- Drive-wheel tyre for an indoor floor sweeper on smooth, dusty concrete.
- Datum: the outer face of the rim's flange, which is 126 mm across.
- From there the rim's seat is 119.94 mm in diameter for 45 mm. A screwed-on wheel cover continues at 119.4 mm up to 50 mm and must stay removable.
- The axle is 71 mm above the floor; the wheel arch has a radius of 84 mm.
- The wheel carries up to 157 N.
- Peak drive torque is 10 N·m, in both directions.
- Yearly need: 400.

Grip on dusty concrete calls for a soft, elastic tread, and natural rubber gives it with little rolling loss. The axle's height sets the outside at 142 mm. With a 120 mm bore, that leaves 11 mm of rubber.

The tyre is bonded to the rim's 45 mm seat only, so the cover still comes off. Peak torque shears the bond by 10,000 / (60 × 17,000 mm²) = 0.01 MPa, which is very little. The tyre is 50 mm wide and ends flush with the cover.

Forty-four grooves, 2.5 mm wide and 2.5 mm deep, run in from each side for 22 mm. They give dust somewhere to go and leave blocks about 7.6 mm long. The two rows are offset by half a pitch, and a plain 6 mm band between them keeps the wheel in contact.

All grooves run parallel to the axle, so a two-part mould opens straight off them. The shoulders are rounded to 5 mm. The outer side has a ring of 44 shallow notches.

The model, in CadQuery:

```python
"""Tyre. The axle lies along Z and +z points outward; the outer face of the rim's flange, the brief's datum, is at z = 9."""

import cadquery as cq

AXLE_Z = 71
WHEEL_D = 2 * AXLE_Z
TYRE = (9, 59)
RIM_D = 120
TREAD_BLOCKS = 44


def level(z):
    return cq.Workplane("XY", origin=(0, 0, z))


(z0, z1), r = TYRE, WHEEL_D / 2
tyre = (
    level(z0)
    .circle(r)
    .extrude(z1 - z0)
    .edges("%CIRCLE")
    .fillet(5)
    .faces(">Z")
    .workplane(origin=(0, 0, z1))
    .hole(RIM_D)
)
for z, way in ((z0, 1), (z1, -1)):
    grooves = (
        level(z)
        .polarArray(r, 180 / TREAD_BLOCKS * (way > 0), 360, TREAD_BLOCKS)
        .rect(5, 2.5)
        .extrude(way * 22)
    )
    tyre = tyre.cut(grooves)
pockets = (
    level(z1)
    .polarArray(RIM_D / 2 + 4, 180 / TREAD_BLOCKS, 360, TREAD_BLOCKS)
    .rect(3.5, 3)
    .extrude(-1.5)
)
tyre = tyre.cut(pockets)

result = tyre
```
